The front body of a tilting drone camera, 300 a year. It holds the camera module and turns with it, ±90°.

Datum: tilt axis; x along it, y rearward.

- Module: 22 mm square board, centred at x 5.5, front face at y -5. Its 14 mm lens reaches y -15.6. Screws at (x,z) (14.5,9) and (-3.5,-9).
- Left end, x -12: a hollow journal with a knurled seat, 9.08 mm in diameter, 5.5 long. The video cable comes through it.
- Right end, x 24: the drive hub. An 8 mm collar, 2 long, centres it; a 6 mm shaft follows, 4.5 long, with a flat 2.4 below the axis and an M2 cross thread at x 20.
- Rear cap: meets the shell at y 8, screws at x 5.5, z ±14.2.
- Stop: a fixed groove at radius 12, 3.2 wide, x 25.5 to 27.5. Its round ends are centred 99.6° to either side of straight ahead (-y). The part is to stop at ±93°.

Fixed neighbours stand at x -13 and 25.5. Stay within 21 mm of the axis: behind the drum, a fixed lug comes to 21.7 mm from it. The drive stalls at 0.35 N m. Surroundings are dusty.

A drum keeps the same gap to its neighbours at every tilt, so the shell is one: 20 mm radius, 1.6 mm walls, with a flat at y -16 for the lens. It leaves 1 mm at the left and 1.5 mm at the right. That keeps out only grit larger than the gaps; dust gets in, so the journal's bearing must be a sealed one and the stop groove needs regular cleaning. PA12 powder printing makes the drum, its inner bosses and the lug together.

Both ends must run true, which a raw print does not. The hub's 8 mm seat is bored and its flat milled in one set-up, and the 9 mm journal seat is reamed in line with it. The knurled journal presses in with 0.08 mm. An M2 screw from below draws the hub's flat onto the shell's; its head sits deep in a column, inside the drum's outline.

The stop lug is 2.6 mm wide, has round ends centred 16 degrees apart and enters the groove by 1.5 mm. At stall it takes 0.35 / 0.012 = 29 N, about 7 MPa at its root even if the load acts at its tip.

CAD program (CadQuery, mm):

```python
"""Camera shell."""

import math

import cadquery as cq

PILOT = 1.7
PLAY = 0.3                       # between a printed or moulded face and what it must clear
WALL = 1.6                       # of the printed shell and its cap
BAR_R = 20
BAR_FLAT = 16
CAMERA_FROM, CAMERA_TO, CAMERA_SPLIT, LENS_X, LENS_D = -12, 24, 8, 5.5, 14
MODULE_Y, MODULE_SCREW, CAP_SCREW_Z = -5, 9, 14.2
CHEEK_FROM = 25.5
HUB_COLLAR_D = 8
HUB_D = 6
HUB_SHAFT = 4.5
HUB_FLAT = 2.4
HUB_SCREW_X = 20
HUB_PILOT = 2
TRUNNION_SEAT = 9
TRUNNION_LENGTH = 5.5
LUG_R, LUG_WIDTH, LUG_ARC = 12, 2.6, 16
BOTH = (-1, 1)


def block(x0, x1, y0, y1, z0, z1):
    """A box between its limits."""
    middle = ((x0 + x1) / 2, (y0 + y1) / 2, (z0 + z1) / 2)
    return cq.Workplane("XY", origin=middle).box(abs(x1 - x0), abs(y1 - y0), abs(z1 - z0))


def rounds(axis, spots, diameter, start, end):
    """Bosses or holes along an axis, from start to end; spots give the other two coordinates in the order x, y, z."""
    plane, way = {"x": ("YZ", 1), "y": ("XZ", -1), "z": ("XY", 1)}[axis]
    return (
        cq.Workplane(plane)
        .workplane(offset=way * start)
        .pushPoints(spots)
        .circle(diameter / 2)
        .extrude(way * (end - start))
    )


def lead_in(mouth, inward, diameter, size=0.4):
    """The cone that chamfers the mouth of a bore; inward points into it."""
    return cq.Workplane(obj=cq.Solid.makeCone(
        diameter / 2 + size, diameter / 2 - 0.1, size + 0.1, cq.Vector(*mouth), cq.Vector(*inward)
    ))


def polar(radius, angle):
    """A point at an angle in degrees."""
    return (radius * math.cos(math.radians(angle)), radius * math.sin(math.radians(angle)))


AXIS = [(0, 0)]
MODULE_SCREWS = [(LENS_X + s * MODULE_SCREW, s * MODULE_SCREW) for s in BOTH]
CAP_SCREWS = [(LENS_X, s * CAP_SCREW_Z) for s in BOTH]


def barrel(less):
    """The camera's outside, or with a wall taken off, its room: a drum with a flat face."""
    radius, flat = BAR_R - less, BAR_FLAT - less
    half = math.sqrt(radius**2 - flat**2)
    return (
        cq.Workplane("YZ")
        .workplane(offset=CAMERA_FROM + less)
        .moveTo(-flat, -half)
        .threePointArc((radius, 0), (-flat, half))
        .close()
        .extrude(CAMERA_TO - CAMERA_FROM - 2 * less)
        .edges("|X and <Y")
        .fillet(8 - less)
        .faces("<X or >X")
        .edges()
        .fillet(2.6 - less)
    )


def camera_case():
    """Shell and cap before they are parted, with the columns for their two screws."""
    columns = rounds("z", [(HUB_SCREW_X, 0)], 6.4, -BAR_R, 0)
    for s in BOTH:
        columns = columns.union(
            block(LENS_X - 3.2, LENS_X + 3.2, -2, BAR_R, s * (CAP_SCREW_Z - 2.8), s * BAR_R)
        )
    return barrel(0).cut(barrel(WALL)).union(columns.intersect(barrel(0)))


shell = (
    camera_case()
    .cut(block(CAMERA_FROM, CAMERA_TO, CAMERA_SPLIT, BAR_R, -BAR_R, BAR_R))
    .union(rounds("y", [(LENS_X, 0)], LENS_D + 5.5, 1 - BAR_FLAT, 3.4 - BAR_FLAT))
    .cut(rounds("y", [(LENS_X, 0)], LENS_D + 0.4, -BAR_FLAT, 0))
    .cut(lead_in((LENS_X, -BAR_FLAT, 0), (0, 1, 0), LENS_D + 0.4, 1.8))
)

# Seats of the module, the trunnion and the hub, and the stop lug
shell = (
    shell
    .union(rounds("y", MODULE_SCREWS, 4.8, 1 - BAR_FLAT, MODULE_Y))
    .cut(rounds("y", MODULE_SCREWS, PILOT, MODULE_Y - 6, MODULE_Y))
    .cut(rounds("y", CAP_SCREWS, PILOT, CAMERA_SPLIT - 6, CAMERA_SPLIT))
    .union(rounds("x", AXIS, 13.5, CAMERA_FROM, CAMERA_FROM + TRUNNION_LENGTH))
    .cut(rounds("x", AXIS, TRUNNION_SEAT, CAMERA_FROM, CAMERA_FROM + TRUNNION_LENGTH))
    .cut(lead_in((CAMERA_FROM, 0, 0), (1, 0, 0), TRUNNION_SEAT, 0.3))
)

depth = HUB_PILOT + HUB_SHAFT + PLAY
bore_r = (HUB_D + PLAY) / 2
bore_half = math.sqrt(bore_r**2 - HUB_FLAT**2)
hub_bore = (
    cq.Workplane("YZ")
    .workplane(offset=CAMERA_TO)
    .moveTo(-bore_half, -HUB_FLAT)
    .threePointArc((0, bore_r), (bore_half, -HUB_FLAT))
    .close()
    .extrude(-depth - WALL)  # open right through the screw's column
)
shell = (
    shell
    .union(rounds("x", AXIS, 11, CAMERA_TO - depth, CAMERA_TO))
    .cut(hub_bore)
    .cut(rounds("x", AXIS, HUB_COLLAR_D, CAMERA_TO - HUB_PILOT, CAMERA_TO))
    .cut(lead_in((CAMERA_TO, 0, 0), (-1, 0, 0), HUB_COLLAR_D, 0.3))
    .cut(rounds("z", [(HUB_SCREW_X, 0)], 2.2, -BAR_R, 0))
    .cut(rounds("z", [(HUB_SCREW_X, 0)], 4.2, -BAR_R, -HUB_D))
)

lug_in, lug_out = LUG_R - LUG_WIDTH / 2, LUG_R + LUG_WIDTH / 2
lug_from, lug_to = 180 - LUG_ARC / 2, 180 + LUG_ARC / 2
lug = (
    cq.Workplane("YZ")
    .workplane(offset=CAMERA_TO - 1)
    .moveTo(*polar(lug_in, lug_from))
    .threePointArc(polar(lug_in, 180), polar(lug_in, lug_to))
    .tangentArcPoint(polar(lug_out, lug_to), relative=False)
    .threePointArc(polar(lug_out, 180), polar(lug_out, lug_from))
    .tangentArcPoint(polar(lug_in, lug_from), relative=False)
    .close()
    .extrude(CHEEK_FROM + 2.5 - CAMERA_TO)
)

result = shell.union(lug)
```
